The lid lock of a bench steam autoclave needs a detent that holds its 6 mm shaft at both ends of a 120° turn. Measure from the shaft's axis and the front of the flat steel bracket it runs in, which ends 7 mm below the axis and can reach 140 °C.

- **Cross pin:** 2 mm thick, 12 mm long. At rest it is upright, centred 3.5 mm in front of the bracket, and pressed forward with 15 N. Pushed back 2.5 mm, it turns clockwise.
- **Guide pin:** behind the bracket, tapped M3, 20 mm right and 1.5 mm up. This part must clamp it.
- **Lid stop:** a rib meets this part 12 mm in front with up to 120 N. It runs from 18 mm left to 19 mm right; its top is 7 mm below the axis.
- **Room:** lid skirt 17 mm left, lower handle 11 mm below, handle wall 12.8 mm in front. Fill the wall's window round the shaft, whose edges are 6 mm right and 5.8 mm up.

We build 2,000 a year.

The part has to catch a pin, stop a lid and stay hard on a 140 °C bracket. BMC is a thermoset and does not soften there, and compression moulding forms the pockets and the sector directly.

Two pockets, 2.2 mm wide and 4.5 mm deep, cross at 120° in the back face. Between them lies a sector 2.3 mm deep. Pushed back, the pin clears the sector's floor by 0.3 mm and can swing; released, it moves 2.5 mm forward into a pocket. The pocket walls end the turn.

The body is 12 mm thick and reaches 9 mm below the axis, so it overlaps the stop rib by 2 mm over about 35 mm: 120 / (35 × 2) = 1.7 MPa. That push goes back into the bracket, but its middle lies 1 mm below the bracket's edge and tips the block about it. The screw, 8.5 mm above that edge, holds it with 120 × 1 / 8.5 = 14 N, which is little for an M3.

The M3 screw's head is sunk 3 mm, clear of the handle's wall. A boss 3.5 mm high fills the window round the shaft. The faces are drafted for release, except the sector's round walls: these are drawn straight over their 2.3 mm and must get 1° before the mould is cut, which widens their radius from 6.4 to 6.44 mm at the back face.

CAD program (FreeCAD, mm):

```python
"""Detent block. The cross pin rests in a pocket at each end of its turn, and swings in the shallow sector between.

The origin is on the shaft's axis, 30 mm behind the bracket's front (z = CHEEK); x points right, y up and z to the front.
"""

import FreeCAD as App
import Part
from FreeCAD import Vector
from math import cos, radians, sin, tan

DRAFT = 0.6
HOOD_Z = -9
LOCK_TURN = 120
LOCK_PUSH = 2.5
SHAFT_HOLE = 6.2
CHEEK = 30
BLOCK_FACE = 42
BLOCK_BOSS = 45.5
BLOCK_SCREW = (20, 1.5)


def polar(r, angle):
    return r * cos(radians(angle)), r * sin(radians(angle))


def tapered(outline, start, end, taper):
    """A solid whose outline at start draws in by the taper angle on the way to end."""
    inset = abs(end - start) * tan(radians(taper))
    return Part.makeLoft([outline(start, 0), outline(end, inset)], True, True)


x0, x1, z0, z1 = -16.3, BLOCK_SCREW[0] + 6, HOOD_Z, 8.5


def block_outline(z, inset):
    r = 1 - inset
    corners = [(x1 - 1, z1 - 1, 0), (x0 + 1, z1 - 1, 90), (x0 + 1, z0 + 1, 180), (x1 - 1, z0 + 1, 270)]
    arcs = [
        Part.Arc(*[Vector(x, y, z) + Vector(*polar(r, angle + turn), 0) for turn in (0, 45, 90)])
        for x, y, angle in corners
    ]
    edges = []
    for i, arc in enumerate(arcs):
        edges.append(arc.toShape())
        edges.append(Part.LineSegment(arc.EndPoint, arcs[(i + 1) % 4].StartPoint).toShape())
    return Part.Wire(edges)


def boss_outline(z, inset):
    r = 5.5 - inset
    x = x0 + 0.2 + inset
    a, b, c, d = Vector(0, -r, z), Vector(0, r, z), Vector(x, r, z), Vector(x, -r, z)
    return Part.Wire([
        Part.Arc(a, Vector(r, 0, z), b).toShape(),
        Part.LineSegment(b, c).toShape(),
        Part.LineSegment(c, d).toShape(),
        Part.LineSegment(d, a).toShape(),
    ])


def pocket_outline(z, inset):
    x, y = 13 / 2 - inset, 2.2 / 2 - inset
    return Part.makePolygon([Vector(-x, -y, z), Vector(x, -y, z), Vector(x, y, z), Vector(-x, y, z), Vector(-x, -y, z)])


block = tapered(block_outline, BLOCK_FACE, CHEEK, 1)
boss = tapered(boss_outline, BLOCK_FACE, BLOCK_BOSS, 1)
block = block.fuse(boss).removeSplitter()

origin, up = Vector(0, 0, 0), Vector(0, 0, 1)
cuts = []

sector = Part.makeCylinder(6.4, LOCK_PUSH - 0.2, Vector(0, 0, CHEEK), up, LOCK_TURN)
for angle in (90 - LOCK_TURN, 270 - LOCK_TURN):
    cuts.append(sector.rotated(origin, up, angle))

pocket = tapered(pocket_outline, CHEEK, CHEEK + LOCK_PUSH + 2, DRAFT)
for angle in (90, 90 - LOCK_TURN):
    cuts.append(pocket.rotated(origin, up, angle))

depth = BLOCK_BOSS - CHEEK
r = (SHAFT_HOLE + 0.1) / 2
cuts.append(Part.makeCone(r + 0.01 * depth, r, depth, Vector(0, 0, CHEEK)))

cuts.append(Part.makeCone(3.6 / 2, 3.4 / 2, BLOCK_FACE - 3 - CHEEK, Vector(*BLOCK_SCREW, CHEEK)))
cuts.append(Part.makeCone(6.2 / 2, 6.3 / 2, 3, Vector(*BLOCK_SCREW, BLOCK_FACE - 3)))

result = block.cut(cuts).removeSplitter()
Part.show(result)
```
